In the powered wrist of a prosthetic arm, a small gear passes the motor's torque to the gear that turns the hand. That gear has 52 teeth of module 0.4, 20° pressure angle, on an axis 14 mm away. Taking the motor's face as zero, its teeth span 2.8 to 8.4 mm; the motor shaft is 3 mm in diameter, with a flat 1 mm from its axis, and ends at 9 mm. Bronze bushes with a 5 mm bore sit at 0.5 to 2.5 mm and at 8.7 to 10.7 mm. A clutch limits the large gear to 2.0 N m, at 18 rpm, either way, with frequent reversals. The gear room is closed. Yearly need: 300.

The centre distance fixes the tooth count: 2 x 14 / 0.4 - 52 = 18. At the clutch's limit the pinion carries 2.0 x 18 / 52 = 0.69 N m, which is 192 N at its 3.6 mm pitch radius. Over a 5.6 mm face that bends a tooth with about 280 MPa, so I choose 42CrMo4 and not brass.

Teeth and both journals are one piece, turned and then hobbed. The journals are 4.96 mm, for 0.04 mm of running clearance, and lie below the 6.2 mm root, so the hob runs out freely. With a bush at each end, the tooth force stays off the gearhead's own bearing.

The bore is broached right through for the flat, 0.03 mm over the shaft, which leaves room for retaining compound. It leaves 0.96 mm of wall in the journals and 1.6 mm under the teeth. The toothed part has 0.3 mm to each bush.

CAD program (build123d, mm):

```python
"""Wrist pinion. Z runs along its axis, away from the motor, whose face is at z = -41."""

import math
from build123d import *

RUN = 0.04
BOND = 0.03
BACKLASH = 0.05


def polar(r, angle, z=0):
    return Vector(r * math.cos(math.radians(angle)), r * math.sin(math.radians(angle)), z)


GEAR_ROOM_Z = (-38.5, -32.3)
WRIST_M = 0.4
WRIST_PINION_Z = 18
TEETH_Z = (GEAR_ROOM_Z[0] + 0.3, GEAR_ROOM_Z[1] - 0.3)
JOURNAL = 5
PINION_BUSH_L = 2
WRIST_PINION = [(JOURNAL - RUN, TEETH_Z[0] - PINION_BUSH_L, TEETH_Z[0]), (WRIST_M * (WRIST_PINION_Z + 2), *TEETH_Z), (JOURNAL - RUN, TEETH_Z[1], GEAR_ROOM_Z[1] + PINION_BUSH_L)], []
WRIST_SHAFT = 3
WRIST_FLAT = 1


def profile(points=(), circles=(), plane=Plane.XZ):
    """A sketch of a polygon and circles ((x, y), radius)."""
    with BuildSketch(plane) as sketch:
        if points:
            area = sum(a[0] * b[1] - a[1] * b[0] for a, b in zip(points, [*points[1:], points[0]]))
            Polygon(*(points if area > 0 else points[::-1]), align=None)
        for centre, radius in circles:
            with Locations(centre):
                Circle(radius)
    return sketch.sketch


def contour(steps, inside=False):
    """The corners (diameter, z) of turned steps, with a lead-in chamfer on each outer edge."""
    sign, points = -1 if inside else 1, []
    for k, (d, start, end) in enumerate(steps):
        for z, way, other in ((start, 1, k - 1), (end, -1, k + 1)):
            drop = sign * (d - steps[other][0]) / 2 if 0 <= other < len(steps) else 1
            c = 0.4 if d > 15 and end - start > 1.5 else 0.2
            points += [(d - 2 * sign * c, z), (d, z + way * c)][::way] if drop > c + 0.05 else [(d, z)]
    return points


def half_section(outside, inside):
    bore = contour(inside, True)[::-1] if inside else [(0, outside[-1][2]), (0, outside[0][1])]
    return profile([(d / 2, z) for d, z in contour(outside) + bore])


def gear_face(module, teeth, shift=0, tip=None):
    """A 20 degree involute outline with a tooth on +X; shift: how far the cutter stands off."""
    pitch = module * teeth / 2
    base, root, tip = pitch * math.cos(math.radians(20)), pitch - 1.25 * module + shift, tip or pitch + module
    involute = lambda r: math.sqrt(r * r / base**2 - 1) - math.acos(base / r) if r > base else 0
    half = lambda r: math.degrees((math.pi * module / 2 + 2 * shift * math.tan(math.radians(20)) - BACKLASH) / (2 * pitch) + involute(pitch) - involute(r))
    radii, edges = [root, (max(base, root) + pitch + shift) / 2, tip], []
    for k in range(teeth):
        middle = k * 360 / teeth
        rise, fall = ([polar(r, middle + side * half(r)) for r in radii] for side in (-1, 1))
        edges += [Edge.make_three_point_arc(*rise), Edge.make_line(rise[2], fall[2]), Edge.make_three_point_arc(*fall[::-1]), Edge.make_line(fall[0], polar(root, middle + 360 / teeth - half(root)))]
    return Face(Wire(edges))


def keyed_bore(shaft, flat):
    """The bore for a motor shaft with a flat on +X."""
    with BuildSketch() as bore:
        Circle((shaft + BOND) / 2)
        split(bisect_by=Plane.YZ.offset(flat + BOND / 2), keep=Keep.BOTTOM)
    return bore.sketch


(journal, start, _), _, (_, _, end) = WRIST_PINION[0]
with BuildPart() as pinion:
    revolve(half_section([(journal, start, end)], []), Axis.Z)
    extrude(Pos(0, 0, TEETH_Z[0]) * gear_face(WRIST_M, WRIST_PINION_Z), TEETH_Z[1] - TEETH_Z[0])
    extrude(keyed_bore(WRIST_SHAFT, WRIST_FLAT), start, mode=Mode.SUBTRACT)

result = pinion.part
```
